Half of a teapot's hollow spout, the half on the pot's front side; its mirror image closes it on the plane through the pot's axis. Heights are from the table. The spout stands on a round body whose radius is 47 mm at 22.5 mm height, 54 mm at 42.5 mm and 60 mm at 66 mm. It must cover a strainer patch 20 mm wide and 23 mm high, centred 39 mm up, with 134 mm² of holes. The pot is filled to 113 mm and its rim is at 118 mm, so the lip belongs between the two, no more than 110 mm from the axis. It carries tea at up to 100 °C without pressure, and shows floral relief at least 0.2 mm deep on a silver surface. 300 of this half are needed yearly.

Splitting the spout in its middle plane lets each half be pressed from 1.2 mm nickel silver sheet. Every section is half an ellipse, widest at the seam, so it leaves the die without an undercut.

The root is 30 mm wide over both halves and clears the strainer patch all round. From there the spout rises in a swan neck and tapers to an outlet about 9 by 8 mm inside. That is some 58 mm², less than half the strainer's area, so the outlet governs the flow. The lip is cut level at 115.5 mm, above the tea and below the rim, about 96 mm from the axis.

The root is trimmed to the body's curve for brazing. The relief is milled 0.25 mm deep and stops short of the seams and below a plain lip.

The belly dips about 4 mm below the lowest strainer holes, so a little tea stays behind.

The model, in FreeCAD:

```python
"""Spout front."""

import math
import FreeCAD as App
import Part
from FreeCAD import Vector

SHEET = 1.2  # body, spout and lid
BODY_R, BLEND_R = 60, 24
BOTTOM_Z, HEEL_R = 3.5, 3.6
NECK_R, NECK_TOP, NECK_FILLET = 37.2, 114.5, 2.4
FLANK = [(38.5, BOTTOM_Z), (47, 22.5), (54, 42.5), (BODY_R, 66), (BODY_R, 77),  # radius, height
         (57.5, 88), (52.5, 98), (45.5, 106.5), (NECK_R, 113)]
SPOUT = [((-39, 27), (-53, 62), 30), ((-50, 25), (-56, 61.5), 30), ((-62, 23.5), (-59, 61.5), 30), ((-74, 28), (-62, 62), 28),
         ((-81, 41), (-65, 64.5), 25), ((-84, 56), (-67.5, 69), 20), ((-84.5, 70), (-69.5, 77), 16.5), ((-84.5, 83), (-70, 86), 14.5),
         ((-85.5, 94), (-71, 96), 13), ((-87.5, 103), (-74.5, 106), 12), ((-92, 111), (-80, 114), 11), ((-97.5, 118), (-87, 121), 10)]
SPOUT_TOP = 115.5
STEM_W, VOLUTE_R = 1.2, 1.5
RELIEF = 0.25
LEAF = [(0, 0), (0.3, 0.23), (0.6, 0.33), (0.56, 0.17), (0.85, 0.22), (0.77, 0.1), (1, 0)]  # half a leaf of length 1
LEAFLET, LEAF_BOW = [(0, 0), (0.35, 0.25), (0.78, 0.32), (0.68, 0.14), (1, 0)], 0.7
SPOUT_FIELD, LIP_Z = 0.92, 111  # share of the spout's side that is chased, up to the plain lip
SPOUT_STEMS = [
    ((-81, 55), -85, [(10.5, 60), (23, 25), (8, -255), (4.5, -150)]), ((-79, 50), 110, [(16.5, -55), (26, 35), (4, 235)]),
    ((-75, 84), 155, [(13.5, -90), (3.5, -225)]), ((-79, 60), 10, [(22, -55), (3, -145)])]
SPOUT_LEAVES = [
    (-82, 99, -79, 109, 1), (-83, 102, -89, 110, -1), (-78, 86, -79, 96, 0), (-77, 86, -73, 95, -1), (-79, 88, -83, 81, 0), (-74, 71, -75, 81, -1),
    (-77, 65, -80, 75, 0), (-80, 57, -82, 67, 0), (-73, 71, -69, 63, 0), (-78, 62, -71, 65, 0), (-80, 55, -71, 56, 1), (-78, 50, -69, 53, -1),
    (-73, 46, -65, 52, -1), (-70, 59, -61, 58, 1), (-79, 51, -77, 42, 0), (-75, 46, -76, 37, 0), (-66, 44, -57, 47, -1), (-69, 44, -63, 37, 1),
    (-59, 41, -62, 32, 1), (-63, 30, -71, 36, 1), (-59, 32, -67, 26, 1), (-58, 39, -54, 30, 0), (-72, 38, -68, 43, 0), (-68, 57, -60, 52, 1),
    (-81, 96, -85, 103, 0), (-75, 102, -77, 110, 0), (-60, 29, -52, 27, 0)]
SIDE = Vector(0, -1, 0)  # towards the viewer of the side view


def front(top):
    """The space in front of the seam, up to a height."""
    return Part.makeBox(4 * BODY_R, 2 * BODY_R, top, Vector(-2 * BODY_R, -2 * BODY_R, 0))


def body_section():
    """The body's half section, with its corners rounded."""
    points = [Vector(r, 0, z) for r, z in [(0, BOTTOM_Z), *FLANK, (NECK_R, NECK_TOP)]]
    radii = [HEEL_R, *[BLEND_R] * len(FLANK[1:-1]), NECK_FILLET]
    edges = []
    last = points[0]
    for before, corner, after, radius in zip(points, points[1:], points[2:], radii):
        back = (before - corner).normalize()
        on = (after - corner).normalize()
        half = back.getAngle(on) / 2
        reach = radius / math.tan(half)
        start, end = corner + back * reach, corner + on * reach
        middle = corner + (back + on).normalize() * (radius / math.sin(half) - radius)
        edges.append(Part.LineSegment(last, start).toShape())
        edges.append(Part.Arc(start, middle, end).toShape())
        last = end
    edges += Part.makePolygon([last, points[-1], Vector(0, 0, NECK_TOP), points[0]]).Edges
    return Part.Face(Part.Wire(edges))


def leaf(x, y, tip_x, tip_y, bow=0):
    """A toothed leaf."""
    dx, dy = tip_x - x, tip_y - y
    half = LEAF if math.hypot(dx, dy) > 7 else LEAFLET

    def at(u, v=0):
        v += LEAF_BOW * bow * u * (1 - u)
        return Vector(x + dx * u - dy * v, 0, y + dy * u + dx * v)

    points = [at(u, -v) for u, v in half] + [at(u, v) for u, v in half[-2:0:-1]]
    return Part.Face(Part.makePolygon(points + points[:1])).extrude(SIDE * BODY_R)


def stem(start, heading, turns):
    """A scroll of tangent arcs that ends in a volute."""
    (x, y), angle = start, math.radians(heading)
    line = [(x, y, angle)]  # place and heading at the ends and the middle of each arc
    for radius, turn in turns:
        radius = math.copysign(radius, turn)
        cx, cy = x - radius * math.sin(angle), y + radius * math.cos(angle)
        for _ in range(2):
            angle += math.radians(turn) / 2
            x, y = cx + radius * math.sin(angle), cy - radius * math.cos(angle)
            line.append((x, y, angle))

    w = STEM_W / 2
    left = [Vector(px - w * math.sin(a), 0, py + w * math.cos(a)) for px, py, a in line]
    right = [Vector(px + w * math.sin(a), 0, py - w * math.cos(a)) for px, py, a in line]
    x0, y0, a0 = line[0]
    arcs = [
        *zip(left[::2], left[1::2], left[2::2]),
        (left[-1], Vector(x + w * math.cos(angle), 0, y + w * math.sin(angle)), right[-1]),
        *zip(right[::-2], right[-2::-2], right[-3::-2]),
        (right[0], Vector(x0 - w * math.cos(a0), 0, y0 - w * math.sin(a0)), left[0]),
    ]
    outline = Part.Wire([Part.Arc(*points).toShape() for points in arcs])
    scroll = Part.Face(outline).extrude(SIDE * BODY_R)

    eye = left[-1] if turns[-1][1] > 0 else right[-1]
    return scroll.fuse(Part.makeCylinder(VOLUTE_R, BODY_R, eye, SIDE)).removeSplitter()


def spout_lines(under):
    """Points of the spout's belly line and back line, so far under its surface."""
    lines = []
    for k, way in ((0, 1), (1, -1)):
        side = [Vector(row[k][0], 0, row[k][1]) for row in SPOUT]
        params = [0.0]
        for a, b in zip(side, side[1:]):
            params.append(params[-1] + (b - a).Length)
        curve = Part.BSplineCurve()
        curve.interpolate(Points=side, Parameters=params)
        line = curve.toShape()
        lines.append([p + line.tangentAt(t).cross(SIDE) * (way * under) for p, t in zip(side, params)])
    return lines


def spout_form(under=0):
    """The filled spout, so far under its surface, from the front to a little past the seam."""
    sections = []
    for belly, back, row in zip(*spout_lines(under), SPOUT):
        middle = (belly + back) * 0.5
        ellipse = Part.Ellipse(back, middle + SIDE * (row[2] / 2 - under), middle)
        arc = Part.ArcOfEllipse(ellipse, math.radians(-20), math.radians(200))
        chord = Part.LineSegment(arc.EndPoint, arc.StartPoint)
        sections.append(Part.Wire([arc.toShape(), chord.toShape()]))
    return Part.makeLoft(sections, True, False, False, 8)


def spout_ground():
    """The chased field of the spout's side, sunk round stems and leaves."""
    edges = []
    for way in (-1, 1):
        edges.append([(a + b) * 0.5 + (b - a) * (way * SPOUT_FIELD / 2) for a, b in zip(*spout_lines(0))])
    belly, back = edges
    belly_curve = Part.BSplineCurve()
    belly_curve.interpolate(belly)
    back_curve = Part.BSplineCurve()
    back_curve.interpolate(back[::-1])
    outline = Part.Wire([
        belly_curve.toShape(),
        Part.makeLine(belly[-1], back[-1]),
        back_curve.toShape(),
        Part.makeLine(back[0], belly[0]),
    ])
    body = body_section().extrude(SIDE * BODY_R).mirror(Vector(-0.5, 0, 0), Vector(1, 0, 0))
    region = Part.Face(outline).extrude(SIDE * BODY_R).common(front(LIP_Z)).cut(body)
    for row in SPOUT_STEMS:
        region = region.cut(stem(*row))
    for row in SPOUT_LEAVES:
        region = region.cut(leaf(*row))
    pieces = [piece for piece in region.Solids if piece.Volume > 0.5 * BODY_R]
    return Part.makeCompound(pieces)


def make_spout_front():
    sunk = spout_ground().cut(spout_form(RELIEF))
    return (
        spout_form()
        .common(front(SPOUT_TOP))
        .cut(body_section().revolve(Vector(0, 0, 0), Vector(0, 0, 1), 360))
        .cut(spout_form(SHEET))
        .cut(sunk)
        .removeSplitter()
    )


result = make_spout_front()
Part.show(result)
```
